Each cutting drum has thirty of these, and 3,000 are needed a year. One holds a pick that must turn freely and be replaceable, while the holder itself stays on the drum.

Datum: the pick's axis, and the plane on which its collar bears.

- Pick: 40 mm collar; 22 mm shank with a 29 mm clip from 43.6 mm behind the plane.
- Drum: steel, 122.5 mm in radius. Its axis crosses the pick's direction at right angles, 151.4 mm to the side and 120.4 mm behind the plane.
- The foot's middle lies 49.8 mm to the side and 51.9 mm behind.
- Fourteen in each thirty stand on flat seats instead, on toe and heel.
- Load: 30.6 kN along the pick, once a turn, or twice that when one pick at the full 225 mm radius stalls the drum.
- Rock dust and abrasion all round; neighbours stand close.

At 3,000 a year, forging dies pay, and a forging is tough enough for the blows. I choose 42CrMo4, drop forged, quenched and tempered, but left soft enough to weld with preheat.

The forging parts in its middle plane, with 5 degrees of draft and 3 mm of stock on face and foot. The face, the bore and the hollow of the foot are machined.

The bore is 22.3 mm, so the pick can turn, and 43 mm long, just short of the clip. A countersink clears the radius under the pick's collar. The body is 44 mm wide with a round back, which leaves about 11 mm round the bore and saves room beside the next holder. Only at the back, on the side away from the drum, a 45 degree bevel thins that wall to nothing over the last 12 mm.

The foot is 56 x 44 mm, bevelled 10 mm all round and filled by the weld. Its modulus is 19,700 mm³, so 30.6 kN on a 50 mm arm gives 78 MPa in bending. A stall doubles that to 156 MPa, still below the yield of the drum's S355, about 275 MPa in so thick a bar. But the 78 MPa returns at every turn, and the core of the foot is not fused, so the weld may crack with time: look it over whenever picks are changed. The hollow fits the drum, and its toe and heel also stand on a flat.

The part in FreeCAD (millimetres):

```python
"""Pick holder."""

from math import degrees, radians, sqrt, tan
import FreeCAD as App
import Part
from FreeCAD import Vector

CUT_D = 450
LEAD = 2
DRUM_D = 245
PICK_HEAD = 45
PICK_SHANK_D = 22
TIP_R = 3
PICK_PLAY = 0.3
HOLDER_W, HOLDER_L, FOOT_L, HEEL_H, BACK_BEVEL, LEDGE = 44, 43, 56, 14, 12, 23
FOOT_BEVEL = 10  # all round, and filled by the weld
ATTACK, TRAIL = 47, 13  # the angle of every pick to its path, and how far round the drum's wall the middle of the foot trails the tip
FORGE_DRAFT, FORGE_STOCK, FORGE_R, FORGE_EDGE_R = 5, 3, 4, 1.5  # draft and radii for the dies
REACH = (CUT_D - DRUM_D) / 2  # of a tip over the drum's wall
SADDLE_H = DRUM_D / 2 - sqrt((DRUM_D / 2) ** 2 - (FOOT_L / 2 - FOOT_BEVEL) ** 2)  # of the hollow under a holder, between its toe and heel
FOOT = (
    App.Placement(Vector(0, 0, PICK_HEAD - TIP_R), App.Rotation(Vector(0, 1, 0), 90 - ATTACK))
    * App.Placement(Vector(0, 0, TIP_R - CUT_D / 2), App.Rotation(Vector(0, 1, 0), TRAIL))
    * App.Placement(Vector(0, 0, DRUM_D / 2), App.Rotation())
)  # its middle touches the drum


def make_drafted(points, height):
    """Solid on a counter-clockwise outline in the XZ plane, rounded at its corners and drafted towards -Y."""
    axis = Vector(0, -1, 0)
    inset = height * tan(radians(FORGE_DRAFT))
    rounds, slants = [], []
    for before, point, after in zip(points[-1:] + points[:-1], points, points[1:] + points[:1]):
        along, onward = (point - before).normalize(), (after - point).normalize()
        turn = along.getAngle(onward)
        side = 1 if axis.dot(along.cross(onward)) > 0 else -1  # -1 in a hollow corner
        trim = FORGE_R * tan(turn / 2)
        start, end = point - along * trim, point + onward * trim
        start_top = start + axis.cross(along) * inset + axis * height
        end_top = end + axis.cross(onward) * inset + axis * height
        centre = start + axis.cross(along) * (FORGE_R * side)
        rounds.append(Part.makeLine(start, start_top).revolve(centre, axis * side, degrees(turn)))
        slants += [(start, start_top), (end, end_top)]
    flats = [
        Part.Face(Part.makePolygon([a, b, b_top, a_top, a]))
        for (a, a_top), (b, b_top) in zip(slants[1::2], slants[2::2] + slants[:1])
    ]
    # each corner, then the flat that follows it
    sides = [s for pair in zip(rounds, flats) for s in pair]
    caps = []
    for y in (0, -height):
        rim = [e for s in sides for e in s.Edges if abs(e.CenterOfMass.y - y) < 0.1]
        caps.append(Part.Face(Part.Wire(rim)))
    faces = [f for s in sides + caps for f in s.Faces]
    return Part.Solid(Part.Shell(faces))


def make_holder_forging():
    """Parted in its middle plane, with stock on the face and the foot."""
    r, half, sole = HOLDER_W / 2, FOOT_L / 2, FOOT_L / 2 - FOOT_BEVEL - FORGE_STOCK
    corners = (-half, FOOT_BEVEL), (-sole, -FORGE_STOCK), (sole, -FORGE_STOCK), (half, FOOT_BEVEL), (half, SADDLE_H + HEEL_H)  # with the weld bevels at toe and heel
    toe, *under, heel = [FOOT.multVec(Vector(back, 0, up - SADDLE_H)) for back, up in corners]
    chin = toe.x + (FORGE_STOCK - toe.z) / tan(radians(ATTACK))
    points = [
        Vector(2 * r, 0, FORGE_STOCK), Vector(chin, 0, FORGE_STOCK), toe, *under, heel, Vector(heel.x, 0, -HOLDER_L),
        Vector(r - BACK_BEVEL, 0, -HOLDER_L), Vector(2 * r, 0, r + BACK_BEVEL - HOLDER_L),
    ]
    forging = make_drafted(points, r)
    forging = forging.makeFillet(FORGE_EDGE_R, [e for e in forging.Edges if e.CenterOfMass.y < 0.1 - r])
    forging = forging.fuse(forging.mirror(Vector(0, 0, 0), Vector(0, 1, 0))).removeSplitter()
    # round back
    left, right = Vector(0, r, -REACH), Vector(0, -r, -REACH)
    back = Part.Face(Part.Wire([
        Part.makeLine(left, Vector(-REACH, r, -REACH)),
        Part.makeLine(Vector(-REACH, r, -REACH), Vector(-REACH, -r, -REACH)),
        Part.makeLine(Vector(-REACH, -r, -REACH), right),
        Part.Arc(right, Vector(r, 0, -REACH), left).toShape(),
    ])).extrude(Vector(0, 0, 2 * REACH))
    # weld bevels along the foot
    apex = Vector(-REACH, 0, FOOT_BEVEL - r)
    bevels = Part.Face(Part.makePolygon([
        apex, apex + Vector(0, CUT_D, CUT_D), apex + Vector(0, -CUT_D, CUT_D), apex,
    ])).extrude(Vector(2 * REACH, 0, 0))
    return forging.common(back).common(bevels.transformed(FOOT.toMatrix())).removeSplitter()


forging = make_holder_forging()
# the face, which leaves a ledge 3 mm high beside the pick's collar, on the drum's side
face = Part.makeBox(REACH, REACH, REACH, Vector(-LEDGE, -REACH / 2, 0))
# the foot is hollowed to the drum's wall
drum = Part.makeCylinder(DRUM_D / 2, 2 * HOLDER_W, Vector(0, -HOLDER_W, -DRUM_D / 2), Vector(0, 1, 0))
shank_r = (PICK_SHANK_D + PICK_PLAY) / 2
bore = Part.makeCylinder(shank_r, REACH, Vector(0, 0, 0), Vector(0, 0, -1))
countersink = Part.makeCone(shank_r + LEAD, 0, shank_r + LEAD, Vector(0, 0, 0), Vector(0, 0, -1))
holder = (
    forging
    .cut(face)
    .cut(drum.transformed(FOOT.toMatrix()))
    .cut(bore)
    .cut(countersink)
    .removeSplitter()
)

result = holder
Part.show(result)
```
